Design the pane that protects the display of a laboratory heat sealer. Positions are from the axis of the control knob, with v running up the panel.

- The pane rests on a thin film, 1 mm below the surrounding panel, and must not stand above that panel.
- The film has an opening of 64 × 32 mm, centred at v 51, that must be covered and closed against liquid.
- The recess around it has straight sides, from x ±57.5 at v −29 to x ±69 at v 73. Above v 73 it turns inward.
- The display's front lies 3.2 mm below the film's surface and must not be touched when a finger presses the pane with 6 N.
- The knob is 40 mm across and needs room for gloved fingers.
- The display gives its own light. Its opening should not show when it is off.
- 70% ethanol, 10 to 35 °C.
- 1,000 a year.

The pane is dark-tinted polycarbonate, 0.5 mm thick. Room light crosses the tint twice and the display's light only once, so the opening disappears when the display is off.

A finger in the middle of the 64 × 32 mm opening bends the pane by about 0.0072 × 6 N × 32² / 29 N mm = 1.5 mm. The display is 3.2 mm away. The pane's top stays 0.5 mm below the panel, which shields its edges from the cloth.

The pane runs right across the recess with 0.2 mm of gap at each side, so it reads as one dark band. It reaches from v 32 to v 72.5. That gives 3 mm of sealing land below the opening and 5.5 mm above it. The pane must be glued to the film all round the opening, with a thin acrylic adhesive that withstands wiping with 70% ethanol. The glue keeps liquid out and holds the pane's edges, as the sum for the finger assumes. The lower edge stays 12 mm clear of the knob, and the upper edge stops before the recess turns inward, so all four edges are straight.

Laser cutting from sheet is enough for a flat outline.

CAD program (CadQuery, mm):

```python
"""Display window."""

import math

import cadquery as cq

film = 0.5
recess_foot, recess_shoulder = (57.5, -29), (69, 73)
window_from = 32
window_to = recess_shoulder[1] - 0.5
gap = 0.2


def half_width(y):
    """Half the window's width at height y, with the gap square to the recess's side."""
    run = recess_shoulder[0] - recess_foot[0]
    rise = recess_shoulder[1] - recess_foot[1]
    return recess_foot[0] + (y - recess_foot[1]) * run / rise - gap * math.hypot(run, rise) / rise


result = (
    cq.Workplane("XY")
    .polyline([
        (-half_width(window_from), window_from),
        (half_width(window_from), window_from),
        (half_width(window_to), window_to),
        (-half_width(window_to), window_to),
    ])
    .close()
    .extrude(film)
)
```
